A robot gripper needs the pressure cup that joins its piston to the wrist. Measure from the centre of the wrist face, z up, in mm.
- Wrist: 20 mm spigot, 3 high; M8 bolts at radius 43, at 30, 150 and 270°; 6 mm pin at radius 43, 300°.
- Guide body: meets the cup at z 30, with a 71.99 spigot (71.965 before anodising) 4 deep and a seal on it. M6 × 30 screws rise at radius 43, at 90, 210 and 330°, and need 8.5 of thread above z 30. A 4 × 10 dowel stands at radius 43, 70°, half in each piece.
- Piston: 71.6 rim with O-ring and PTFE strip. Its 52 mm flat stops at z 5; the rim hangs 1.3 lower.
- Air at 8 bar arrives at (−14.5, −40.5) through a 4 × 1.5 O-ring at z 30, and must enter below the piston.
- Reed switches, which read a magnet on the piston: grooves 6.5 wide, to radius 38, at 13, 47, 133 and 167°.
- Yearly need: 600.

Bore, floor and wrist face belong in one piece, so nothing has to seal at the wrist. It is turned from 6061-T6 bar, milled, drilled, honed to 72.025 mm and hard anodised, which brings the bore to 72.

The piston lands on a 50 mm pad at z 5, and its rim drops into a trench at z 3.5 with 0.2 mm to spare. Over the wrist's spigot, 1.5 mm of floor spans free: 0.75 × 0.8 × 10² / 1.5² = 27 MPa.

A 72.1 mm run-out at the foot of the bore lets the hone finish without leaving a tight ring. The screw heads sit in notches 8.5 mm high, which gives the M6 screws their thread in the body. This leaves 0.95 mm of wall at the run-out, the spot to pressure-test.

Air comes down a 3.3 mm riser. A cross drilling dips 10° to pass under the guide strip's track and opens into a well in the trench. A set screw closes its outer end.

The part in build123d (millimetres):

```python
"""Cylinder. Cylinder cup; its origin is the middle of the mounting face."""

from math import asin, cos, degrees, radians, sin, tan
from build123d import *

JAW_ANGLES = (90, 210, 330)
FLANK_ANGLES = (30, 150, 270)
SWITCH_FLANKS = FLANK_ANGLES[:2]
PORT_FLANK = FLANK_ANGLES[2]
M3 = (3, 0.5, 2.5)
EDGE = 0.3  # broken edges and the mouths of holes
LEAD_IN = 0.5
DRILL_POINT = 140
COAT = 0.025  # hard anodising; half of it grows outward, so a diameter changes by this much. The pieces are drawn bare
CYL_D, CYL_H = 100, 30
BORE = 72  # H7 once anodised and polished to Ra 0.2
HONED_BORE = BORE + COAT  # +0.03/0
BORE_LEAD, BORE_LEAD_L = 0.6, 1.8  # the cone that the O-rings pass, to ISO 3601-2
FLOOR, FLOOR_PAD_D, TRENCH_H, TRENCH_FILLET = 5, 50, 3.5, 0.5  # the piston stops on the pad, its rim in the trench round it
RUN_OUT_D, RUN_OUT_W, RUN_OUT_H = BORE + 0.1, 1, 4.7  # relief for the hone; the guide ring's track ends in it
CENTRING_D, CENTRING_DEPTH = 20, 3.5  # H7 recess for the wrist adapter
BOLT_R = 43  # mounting bolts, housing screws, dowels and the air riser share this circle
BOLT_HOLE = 9
SCREW_HOLE, NOTCH_W, NOTCH_H = 6.6, 12, 8.5  # for ISO 4762 M6
GROOVE_W, GROOVE_R, GROOVE_SPREAD = 6.5, 38, 17
GROOVE_ANGLES = [flank + side * GROOVE_SPREAD for flank in SWITCH_FLANKS for side in (-1, 1)]
DOWEL_D, DOWEL_L, DOWEL_ANGLE = 4, 10, 70
DOWEL_DEPTH, DOWEL_SLIP = DOWEL_L / 2, 0.02  # the dowel stands in the cylinder, shut in by the body
WRIST_PIN_D, WRIST_PIN_DEPTH, WRIST_PIN_ANGLE = 6, 8, 300  # H7 hole that clocks the wrist adapter
REAM_STOCK, REAM_ROOM = 0.2, 0.7  # the drilled hole under a reamed one
PORT_X = 14.5
RISER_D = 3.3
RISER_ANGLE = PORT_FLANK - degrees(asin(PORT_X / BOLT_R))  # where the air comes down the cylinder's wall
FEED_H = 5.5
FEED_DIP, FEED_THREAD, FEED_DEPTH = 10, 5, 16.5  # it dips to enter the bore below the guide ring's track
FEED_WELL_R, FEED_WELL_D, FEED_WELL_H = 32, 6, 2
RISER_DEPTH = 25.5
RISER_RECESS_D = 7.5
SEAL_RECESS = 1.15
STANDING = (Align.CENTER, Align.CENTER, Align.MIN)
HANGING = (Align.CENTER, Align.CENTER, Align.MAX)
OUTWARD = (Align.MIN, Align.CENTER)
INWARD = (Align.MAX, Align.CENTER)


def polar(radius, angle, offset=0):
    """The point at a radius along a direction, and offset to the left of it."""
    a = radians(angle)
    return radius * cos(a) - offset * sin(a), radius * sin(a) + offset * cos(a)


def facing(angle, radius, height, offset=0):
    """A plane that looks outward along a direction."""
    return Plane((*polar(radius, angle, offset), height), x_dir=(0, 0, 1), z_dir=(*polar(1, angle), 0))


def feed_plane():
    """The plane square to the feed drilling, at its mouth."""
    return Plane(facing(RISER_ANGLE, CYL_D / 2, FEED_H).location * Rot(Y=FEED_DIP))


def grooves():
    """The four switch grooves, which run through body and cylinder."""
    with BuildSketch(mode=Mode.PRIVATE) as slots:
        with Locations(*[Location(polar(GROOVE_R, a), a) for a in GROOVE_ANGLES]):
            Rectangle(CYL_D / 2 - GROOVE_R + 1, GROOVE_W, align=OUTWARD)
    return slots.sketch


def open_seats(angles, width):
    """Screw seats on the bolt circle that are open to the outside."""
    with BuildSketch(mode=Mode.PRIVATE) as seats:
        for a in angles:
            SlotCenterPoint(polar(CYL_D / 2, a), polar(BOLT_R, a), width)
    return seats.sketch


def stepped_hole(d, depth, core, core_depth, mouth=EDGE):
    """The room of a tapped or reamed hole, down from the origin: chamfered mouth, full size, and the drilled hole below it."""
    with BuildPart(mode=Mode.PRIVATE) as room:
        Cone(d / 2, d / 2 + mouth, mouth, align=HANGING)
        Cylinder(d / 2, depth, align=HANGING)
        Cylinder(core / 2, core_depth, align=HANGING)
        with Locations((0, 0, -core_depth)):
            Cone(0, core / 2, core / 2 / tan(radians(DRILL_POINT / 2)), align=HANGING)
    return room.part


def tapped(thread, depth, drilled, mouth=EDGE):
    return stepped_hole(thread[0], depth, thread[2], drilled, mouth)


def reamed(d, depth, fit=0):
    return stepped_hole(d + fit, depth, d - REAM_STOCK, depth + REAM_ROOM)


dowel_seat = reamed(DOWEL_D, DOWEL_DEPTH, DOWEL_SLIP)
wrist_pin_seat = reamed(WRIST_PIN_D, WRIST_PIN_DEPTH)
feed_hole = tapped(M3, FEED_THREAD, FEED_DEPTH)
with BuildPart() as cup:
    with BuildSketch(Plane.XZ) as wall:
        Polygon((0, CENTRING_DEPTH), (CENTRING_D / 2, CENTRING_DEPTH), (CENTRING_D / 2, LEAD_IN), (CENTRING_D / 2 + LEAD_IN, 0),
                (CYL_D / 2 - EDGE, 0), (CYL_D / 2, EDGE), (CYL_D / 2, CYL_H - EDGE), (CYL_D / 2 - EDGE, CYL_H),
                (HONED_BORE / 2 + BORE_LEAD, CYL_H), (HONED_BORE / 2, CYL_H - BORE_LEAD_L), (HONED_BORE / 2, TRENCH_H),
                (FLOOR_PAD_D / 2, TRENCH_H), (FLOOR_PAD_D / 2, FLOOR), (0, FLOOR), align=None)
        fillet([v for v in wall.vertices() if abs(v.Y - TRENCH_H) < 0.01 and v.X > CENTRING_D], TRENCH_FILLET)
        with Locations((RUN_OUT_D / 2, RUN_OUT_H)):
            Rectangle(RUN_OUT_W, RUN_OUT_W, align=INWARD, mode=Mode.SUBTRACT)
    revolve(axis=Axis.Z)
    with BuildSketch():
        add(grooves())
    extrude(amount=CYL_H, mode=Mode.SUBTRACT)

    # housing screws in their notches, and the mounting holes
    with BuildSketch():
        add(open_seats(JAW_ANGLES, NOTCH_W))
    extrude(amount=NOTCH_H, mode=Mode.SUBTRACT)
    with PolarLocations(BOLT_R, 3, JAW_ANGLES[0]):
        Hole(SCREW_HOLE / 2)
    with PolarLocations(BOLT_R, 3, FLANK_ANGLES[0]):
        Hole(BOLT_HOLE / 2)

    # dowel holes toward the body and toward the wrist
    with Locations((*polar(BOLT_R, DOWEL_ANGLE), CYL_H)):
        add(dowel_seat, mode=Mode.SUBTRACT)
    with Locations(polar(BOLT_R, WRIST_PIN_ANGLE)):
        add(wrist_pin_seat, rotation=(180, 0, 0), mode=Mode.SUBTRACT)

    # air riser with its seal recess, and the well where the air enters under the piston
    with Locations((*polar(BOLT_R, RISER_ANGLE), CYL_H)):
        CounterBoreHole(RISER_D / 2, RISER_RECESS_D / 2, SEAL_RECESS, RISER_DEPTH)
    with Locations((*polar(FEED_WELL_R, RISER_ANGLE), FEED_WELL_H)):
        Cylinder(FEED_WELL_D / 2, FLOOR, align=STANDING, mode=Mode.SUBTRACT)
    with Locations(feed_plane()):
        Cone(M3[0] / 2 + EDGE, M3[0] / 2 + EDGE + LEAD_IN, LEAD_IN, align=STANDING, mode=Mode.SUBTRACT)
        add(feed_hole, mode=Mode.SUBTRACT)

result = cup.part
```
